This gear drives the vertical lift of a sheet loader.

- It meshes with a hardened gear: module 4, 43 teeth, 20 degrees, 58 mm wide, centre distance 124 mm. That gear's mid-plane is the datum.
- Shaft: 40 mm, with a key 12 x 8 x 90 mm lying from +25 to -65 mm; the keyseat is 5 mm deep
- A plate stands at +34.5 mm. The other side is free to -120 mm.
- It goes in on its shaft through an 88 mm hole.
- It must not creep along the shaft.
- Tooth force: 20 kN at most, in both directions, at about 38 rpm
- Greased, indoors, two shifts
- 60 a year

The centre distance fixes the teeth: 2 x 124 / 4 - 43 = 19. The tip diameter is then 84 mm, which passes the 88 mm hole.

At 20 kN the tooth root sees 20,000 / (58 x 4 x 0.314) = 275 MPa, reversing. That calls for 42CrMo4 with induction-hardened teeth. The face is 60 mm wide, so it covers its mate with 1 mm to spare each side.

Torque is 20 kN x 38 mm = 760 N m. The 90 mm key needs more length than the teeth give, so a 40 mm hub makes the bore 100 mm long. The hub's 62 mm diameter lies below the 66 mm root circle, and the hob runs out over it. An M8 set screw in the hub bears on the key.

The keyway lies under a tooth, where the rim is thickest. The blank is turned, hobbed, keywayed and tapped; the bore is ground last.

CAD program (build123d, mm):

```python
"""Lift pinion. z = 0 is the tooth face at +30 mm from the mating gear's mid-plane; z runs toward minus, so the hub ends at -70 mm."""

import math
from build123d import *

BACKLASH = 0.2
ROOT_FILLET = 0.45
LIFT_MODULE = 4
LIFT_TEETH = 19
PINION_HUB_D = 62
SHAFT_D = 40
LIFT_PINION_W = 60
LIFT_HUB_L = 40
KEYS = {25: (8, 7, 4), 30: (8, 7, 4), 40: (12, 8, 5)}  # DIN 6885 by shaft: width, height, depth in the shaft
X, Y, Z = Vector(1, 0, 0), Vector(0, 1, 0), Vector(0, 0, 1)
UP = (Align.CENTER, Align.CENTER, Align.MIN)
DOWN = (Align.CENTER, Align.CENTER, Align.MAX)


def on(x, y, z, up=Z, along=None):
    """A place with the piece's z along up and its x along along."""
    return Plane((x, y, z), x_dir=along or (Y if abs(up.X) > 0.9 else X), z_dir=up).location


def drill(spots, d, depth, face=Z):
    """Holes in the part that is being built, from spots on a face that looks along face."""
    with Locations(*[on(*spot, face) for spot in spots]):
        Cylinder(d / 2, depth, align=DOWN, mode=Mode.SUBTRACT)


def rounds(*steps):
    """Cylinders about z in the part that is being built: diameter, from, to."""
    for d, z0, z1 in steps:
        with Locations((0, 0, z0)):
            Cylinder(d / 2, z1 - z0, align=UP)


def block(x, y, z, mode=Mode.ADD):
    """A box between pairs of limits in the part that is being built."""
    with Locations((sum(x) / 2, sum(y) / 2, sum(z) / 2)):
        Box(abs(x[1] - x[0]), abs(y[1] - y[0]), abs(z[1] - z[0]), mode=mode)


def teeth(count, module):
    """The outline of an involute spur gear of 20 degrees, with a tooth on +x."""
    pitch, angle = module * count / 2, math.radians(20)
    base, tip, root = pitch * math.cos(angle), pitch + module, pitch - 1.25 * module

    def flank(r, side, k):
        roll = math.acos(min(base / r, 1))
        a = 2 * math.pi * k / count + side * ((math.pi * module / 2 - BACKLASH) / (2 * pitch) + math.tan(angle) - angle - math.tan(roll) + roll)
        return (r * math.cos(a), r * math.sin(a))

    radii = [root + (tip - root) * k / 5 for k in range(6)]
    with BuildSketch() as gear:
        with BuildLine():
            for k in range(count):
                Spline(*[flank(r, -1, k) for r in radii])
                RadiusArc(flank(tip, -1, k), flank(tip, 1, k), -tip)
                Spline(*[flank(r, 1, k) for r in radii[::-1]])
                RadiusArc(flank(root, 1, k), flank(root, -1, k + 1), -root)
        make_face()
        fillet([v for v in gear.vertices() if math.hypot(v.X, v.Y) < root + 0.01], ROOT_FILLET * module)
    return gear.sketch


def key_top(d):
    """How far a hub's keyway reaches from the axis."""
    return d / 2 + KEYS[d][1] - KEYS[d][2] + 0.3


def keyed_bore(d, z):
    """A bore with its keyway on +x, through the part that is being built."""
    drill([(0, 0, z[1])], d, z[1] - z[0])
    block((0, key_top(d)), (-KEYS[d][0] / 2, KEYS[d][0] / 2), z, Mode.SUBTRACT)


count = LIFT_TEETH
module = LIFT_MODULE
width = LIFT_PINION_W
hub = LIFT_HUB_L

with BuildPart() as gear:
    extrude(teeth(count, module), amount=width)
    rounds((PINION_HUB_D, width, width + hub))
    keyed_bore(SHAFT_D, (0, width + hub))
    drill([(PINION_HUB_D / 2, 0, width + hub / 2)], 8, PINION_HUB_D / 4, X)

result = gear.part
```
